Two people lift a spraying drone by one handle on each side of its frame. Datum: the middle of the handle's place on the frame's flat top.

- The frame's top is 3.5 mm thick, with two 5.7 mm holes for M5 screws at 76 mm either side of the datum, along the handle. Nuts can be reached from below.
- Two screw heads, 7.6 mm wide and 2.2 mm high, stand on the frame at 58 mm along and 20 mm outboard.
- The centre cover's edge runs 26 mm inboard. Its side rises to 34 mm above the frame, then slopes away inboard at 28 degrees.
- Load: half the dry aircraft, 40.6 kg x 9.81 / 2 = 200 N upward.
- A gloved hand must fit under the grip and not slide along it.
- Sun, rain and pesticide mist; 800 a year.

The arch leaves 56 mm of height under the grip, and 116 mm between the feet, narrowing only to 110 mm at the top. The grip's top lies 83 mm above the frame.

These sizes follow from a gloved hand, which is about 105 mm wide, with fingers 24 mm thick. An arch that narrows to 76 mm would shut it out, and so would beads on the grip, 68 mm apart; the feet stop the hand from sliding instead. A grip 14 mm lower would leave only 15 mm between its lower edge and the cover's shoulder. This one leaves 25 mm, and the fingers pass.

The handle is moulded in PA6-GF30, hollow from below with 3 mm walls, so that the mould opens straight up and down. As a simple beam between its screws, the grip sees 200 N x 152 mm / 4 = 7.6 N m. Its rounded channel, 27 mm deep, carries that at about 9 MPa. Over the arch's upper corners the channel is still 17 mm deep, and 100 N x 21 mm = 2.1 N m gives about 6 MPa there. The corners have a radius of 5 mm, so that no crack starts in them.

Each foot has a round boss with a 12.5 mm well, in which the screw's head sinks onto a 4 mm floor and stays away from the hand. The feet are about 31 mm wide, and so pass the neighbouring screw heads.

The part in CadQuery (millimetres):

```python
"""Carry handle."""

import math
import cadquery as cq

HANDLE_SCREW_X = 76
HANDLE_H = 83
HANDLE_W = 29
SIDES = (-1, 1)


def tan(angle):
    return math.tan(math.radians(angle))


def about_y(half):
    """An outline from its half, mirrored about its second axis."""
    return [*half, *((-a, b) for a, b in reversed(half) if a)]


def pegs(z, way, d, length, draft):
    """A tapered peg at each screw, from height z up (way 1) or down (way -1)."""
    peg = cq.Solid.makeCone(d / 2, d / 2 - length * tan(draft), length, dir=cq.Vector(0, 0, way))
    return (
        cq.Workplane("XY", origin=(0, 0, z))
        .pushPoints([(s * HANDLE_SCREW_X, 0) for s in SIDES])
        .eachpoint(peg)
    )


HANDLE_SIDE = [(98, -10), (98, 34), (53, HANDLE_H)]
HANDLE_ARCH = [(58, 0), (55, 56)]  # a gloved hand is 105 wide, and the feet keep it from sliding
HANDLE_WALL = 3


def handle_body(wall):
    profile = (
        cq.Workplane("XZ", origin=(0, 20, 0))
        .polyline(about_y([(HANDLE_SIDE[0][0] + 1, -10), *HANDLE_SIDE[1:]]))
        .close()
    )
    if wall:
        profile = profile.offset2D(-wall, "intersection")
    drafted = (
        cq.Workplane("XY", origin=(0, 0, -5))
        .rect(240, HANDLE_W + 2 - 2 * wall)
        .extrude(HANDLE_H + 15, taper=1)
    )
    body = (
        profile.extrude(40)
        .intersect(drafted)
        .edges("|Y")
        .filter(lambda e: e.Center().z > 0)
        .fillet(16 - wall)
    )
    body = (
        body.edges()
        .filter(lambda e: e.Center().z > -4 and abs(e.Center().y) > 5)
        .fillet(12 - wall)
    )
    if wall:
        body = body.cut(pegs(0, 1, 18, 70, -1))
    return body


arch = (
    cq.Workplane("XZ", origin=(0, 30, 0))
    .polyline(about_y([(120, -20), (120, 0), *HANDLE_ARCH]))
    .close()
    .extrude(60)
    .edges("|Y")
    .fillet(5)
)

handle = (
    handle_body(0)
    .cut(handle_body(HANDLE_WALL))
    .cut(arch)
    .cut(pegs(4, 1, 12.5, 70, -1))
    .cut(pegs(4, -1, 5.7, 4, 1))
)

result = handle
```
